This body carries the tubes of a microcentrifuge rotor and takes its drive from the motor shaft. Heights are from the large end of the shaft's cone.
- Tubes: at least 40, 10.8 mm across, collar 13 x 1.2 mm, up to 40.6 mm long, caps 13.4 mm wide, 3.6 g.
- 17,000 x g at every tip at 15,000 rpm; balanced to G 2.5; 10,000 runs.
- Shaft: cone 1 in 4, from 16 mm across, 15 mm long; two 4 mm pins, 8 mm tall, on a 27 mm circle.
- Clamp: 3 kN on a 19 mm ring at height 15.
- Hub: M25 x 1 spigot from height 15.5 to its 48 mm flange at 23; O-ring 26 x 1.5 beneath.
- Lid: inside cone 20° to the axis, 147.4 mm across at its edge, height 45.7; outside 155 mm.
- Room: 210 mm diameter, 5 mm below the datum.
- Autoclave, detergent, ethanol.
- 1,000 a year.

Each centimetre of radius gives 2,516 x g, so every tip must lie beyond 67.6 mm. One row of 40 would outgrow the room at a 45° lean. I use 24 bores with mouths at 62 mm radius and 20 at 50 mm, leaning 45°; the inner tips reach about 77 mm.

The rim runs at 149 m/s, where a plain ring already carries 62 MPa, and bores and tubes add to it. That calls for 7075-T6, turned from bar.

The bowl is a 45° cone, so each 11.1 mm bore starts square to its surface. Flat seats 13.4 mm across take the collars, and the bores are deep enough for the longest tube to hang.

Cone and pin holes are cut in the boss itself, so no joint lies in the drive. The clamp ring bears on a shoulder above the cone. A gland 1.2 mm deep squeezes the hub's O-ring by 20%. The lid's cone has a matching land, with the ledge 0.2 mm below the lid's edge. Four blind pits in the floor drive the body during balancing.

CAD program (CadQuery, mm):

```python
"""Rotor body. Heights are from its foot, 1 mm below the large end of the shaft's cone."""

import math
import cadquery as cq

COLLAR_T = 1.2
BODY_D, BODY_H = 190, 50
LAND_D, RIM_D, LEDGE_Z = 145, 156.5, 46.5
LAND_SLOPE = 20  # the cone on which the lid centres, seats and seals
SKIRT_TOP, SKIRT_ROUND, COVE = 40.5, 3, 4
FOOT_D, HOLLOW_D, HOLLOW_ROUND = 160, 140, 8
FLOOR_D, FLOOR_Z = 82, 24
FLOOR_T = 12
PIT_PCD, PIT_D, PITS = 57, 3, 4
PIT_DEPTH = 1.5  # blind, for the pins that drive the body while it is balanced
LEAN = 45  # of the bores; the bowl's wall is square to them
ROWS = ((24, 62, 45), (20, 50, 33))  # places, radius and height of their mouths
PLACE_D, PLACE_LEAD = 11.1, 0.5  # for tubes of 1.5 and 2 mL: 11.05 once anodised
SPOT_D, SPOT_DEPTH = 13.4, 0.1  # a flat seat for the tube's collar
PLACE_DEPTH, DRILL_POINT = 37, 118  # tubes up to 40.6 long hang by their collars
BOSS_D, BOSS_Z, BOSS_ROUND = 38, 1, 6
CONE_D, CONE_L, CONE_TAPER = 16, 15, 1 / 4  # seat for the motor shaft
DRIVE_PCD, DRIVE_D, DRIVE_DEPTH = 27, 4.5, 9  # for the shaft's two drive pins of 4
HUB_GLAND_D = 29
HUB_GLAND_DEPTH = 1.2
EDGE = 0.5
UNDER_Z, POCKET_Z = FLOOR_Z - FLOOR_T, BOSS_Z + CONE_L
SPIGOT_D = 25
SPIGOT_RELIEF_D = 25.4
SPIGOT_RELIEF_W = 1.5


def outline(corners):
    """A closed outline through (x, y) or (x, y, radius) corners."""
    points = [cq.Vector(*corner[:2]) for corner in corners]
    sketch = cq.Sketch().face(cq.Wire.makePolygon(points, close=True))
    for x, y, radius in (corner for corner in corners if len(corner) == 3):
        sketch = sketch.vertices(cq.selectors.NearestToPointSelector((x, y, 0))).fillet(radius).reset()
    return sketch


def turned(*corners):
    """The solid of revolution of a half section in (radius, height)."""
    return cq.Workplane("XZ").placeSketch(outline(corners)).revolve(360, (0, 0, 0), (0, 1, 0))


def places():
    """The collar's seat at each bore, its z axis pointing out of the bore."""
    return [
        cq.Location((0, 0, 0), (0, 0, 360 / count * k))
        * cq.Location((r, 0, z), (0, -LEAN, 0))
        * cq.Location((0, 0, -SPOT_DEPTH))
        for count, r, z in ROWS
        for k in range(count)
    ]


def pit_places():
    return cq.Workplane("XY", origin=(0, 0, FLOOR_Z)).polarArray(PIT_PCD / 2, 180 / PITS, 360, PITS)


def drive_places():
    return cq.Workplane("XY", origin=(0, 0, BOSS_Z)).polarArray(DRIVE_PCD / 2, 0, 360, 2)


def land_radius(height):
    return LAND_D / 2 + (BODY_H - height) * math.tan(math.radians(LAND_SLOPE))


def drilled(d, depth, lead=0):
    """A drilled hole with its point and its countersink, down from z = 0."""
    return turned((0, 0), *[(d / 2 + lead, 0)] * bool(lead), (d / 2, -lead), (d / 2, -depth), (0, -depth - d / 2 / math.tan(math.radians(DRILL_POINT / 2))))


BODY_TOP = [(LAND_D / 2, BODY_H, EDGE), (land_radius(LEDGE_Z), LEDGE_Z, EDGE), (RIM_D / 2, LEDGE_Z, 2 * EDGE), (RIM_D / 2, SKIRT_TOP, COVE),
            (BODY_D / 2, SKIRT_TOP - (BODY_D - RIM_D) / 2, SKIRT_ROUND)]
BODY_FOOT = [(BODY_D / 2, (BODY_D - FOOT_D) / 2, SKIRT_ROUND), (FOOT_D / 2, 0, SKIRT_ROUND)]
BODY_HOLLOW = [(HOLLOW_D / 2, 0, SKIRT_ROUND), (HOLLOW_D / 2 - UNDER_Z, UNDER_Z, HOLLOW_ROUND)]
BODY_BOWL = [(FLOOR_D / 2 + BODY_H - FLOOR_Z, BODY_H, EDGE), (FLOOR_D / 2, FLOOR_Z, COVE)]
BODY_BOSS = [(BOSS_D / 2, BOSS_Z, 2 * EDGE), (BOSS_D / 2, UNDER_Z, BOSS_ROUND)]
BODY_CONE = [(CONE_D / 2, BOSS_Z, EDGE), ((CONE_D - CONE_L * CONE_TAPER) / 2, POCKET_Z)]
BODY_GLAND = [(HUB_GLAND_D / 2, FLOOR_Z, EDGE / 2), (HUB_GLAND_D / 2, FLOOR_Z - HUB_GLAND_DEPTH), (SPIGOT_D / 2, FLOOR_Z - HUB_GLAND_DEPTH)]

body = turned(*BODY_TOP, *BODY_FOOT, *BODY_HOLLOW, *BODY_BOSS[::-1], *BODY_CONE, (SPIGOT_D / 2, POCKET_Z), *BODY_GLAND[::-1], *BODY_BOWL[::-1])
body = body.cut(cq.Workplane("XY", origin=(0, 0, POCKET_Z)).circle(SPIGOT_RELIEF_D / 2).extrude(SPIGOT_RELIEF_W))

spot = cq.Workplane("XY").circle(SPOT_D / 2).extrude(COLLAR_T)
bore = drilled(PLACE_D, PLACE_DEPTH, PLACE_LEAD).union(spot).val()
body = body.cut(cq.Workplane("XY").newObject([bore.moved(place) for place in places()]))

pit = drilled(PIT_D, PIT_DEPTH).val()
body = body.cut(pit_places().eachpoint(lambda place: pit.moved(place), True))

drive = drilled(DRIVE_D, DRIVE_DEPTH).rotate((0, 0, 0), (1, 0, 0), 180).val()
body = body.cut(drive_places().eachpoint(lambda place: drive.moved(place), True))

result = body
```
